Behind the thin front of a cabinet's hollow wall, something must receive the screws of a door hinge and spread their pull. The sheet is 0.8 mm thick and can't hold a thread.

Datum: a point on the wall's front, x towards the chamber, y away from the wall's near end, mm.
- Hinge screws, M6, at (−12, −19) and (12, −15). Each pulls up to 300 N. Their holes in the sheet are 9 wide, so that the door can be aligned.
- An M4 screw at (16, 45) may hold the piece while the hinge is off. Its hole in the sheet is 5.5 wide.
- The cavity runs from x −24 to x 29 and starts at y −35.6. It is reached only from the open side, before the skin goes on.
- A rivet nut, 6 in diameter, comes in from the outer side at y 27.6 as far as x −12.4. Its axis is 10 behind the wall's front.

Three go into each cabinet, 900 a year: at both ends of the hinge's wall, and at the top of the opposite wall, where x again runs towards the chamber.

Loose nuts would bear on a few square millimetres round a 9 mm hole. A single tapped plate does better: 6 mm of 304 stainless gives the M6 screws a full nut's worth of thread, and its 48 × 90 mm face spreads their pull along the sheet.

It is 48 mm wide in a 53 mm cavity, so it goes in easily and has room to shift with the hinge. The M6 screws' holes allow 1.5 mm each way, but the M4 screw in its 5.5 mm hole allows only 0.75 mm, and only when loosened. To align the door further, take the M4 screw out once the hinge screws hold the plate. Before the hinge comes off again, slacken its screws, slide the plate back and refit the M4 screw. The plate runs from y −30 to y 60, mostly away from the wall's end, which also makes room for the M4 thread that keeps it from dropping when the hinge comes off.

The rivet nut would pass only 0.2 mm behind the plate, so I cut a notch of 12 mm radius into that edge. The outline is laser cut with 4 mm corners, and the three threads are drilled and tapped. Turned over, the same plate serves either end of the wall.

The part in OpenSCAD (millimetres):

```openscad
/*
Nut plate. Spreads the hinge's load along the thin wall; the notch clears a rivet nut, and a small screw keeps it in place when the bracket is off.
x and y are measured from the brief's datum; z = 0 is the middle of the plate's thickness, 3.8 mm behind the wall's front.
*/

$fn = 96;

M4 = 4;
M6 = 6;
WALL_H = 878;
BOTTOM = 22;
SCREW_RISE = 250;
MID = BOTTOM + WALL_H / 2;
DOOR_H = 794;
BOLTS = [[-12, -19], [12, -15]];
WASHER_T = 1.6;
PIN_COLLAR_T = 4;
BRACKET_H = 30;
CORNER_R = 4;
PLATE_W = 48;
PLATE_L = 90;
PLATE_T = 6;
PLATE_X = 2.5;
PLATE_NOTCH = 12;
PLATE_SCREW = [16, 45];

function row(pitch, count) = [for (k = [0 : count - 1]) pitch * (k - (count - 1) / 2)];

HINGE_Z = DOOR_H / 2 + WASHER_T + PIN_COLLAR_T;
RISES = [for (z = row(SCREW_RISE, 4)) MID + z];

module nut_plate() {
    linear_extrude(height = PLATE_T, center = true)
        difference() {
            translate([PLATE_X, PLATE_L / 2 - BRACKET_H])
                offset(r = CORNER_R)
                    offset(delta = -CORNER_R)
                        square([PLATE_W, PLATE_L], center = true);

            translate([PLATE_X - PLATE_W / 2, RISES[0] - MID + HINGE_Z])
                circle(r = PLATE_NOTCH);

            for (p = BOLTS)
                translate(p)
                    circle(d = M6);

            translate(PLATE_SCREW)
                circle(d = M4);
        }
}

nut_plate();
```
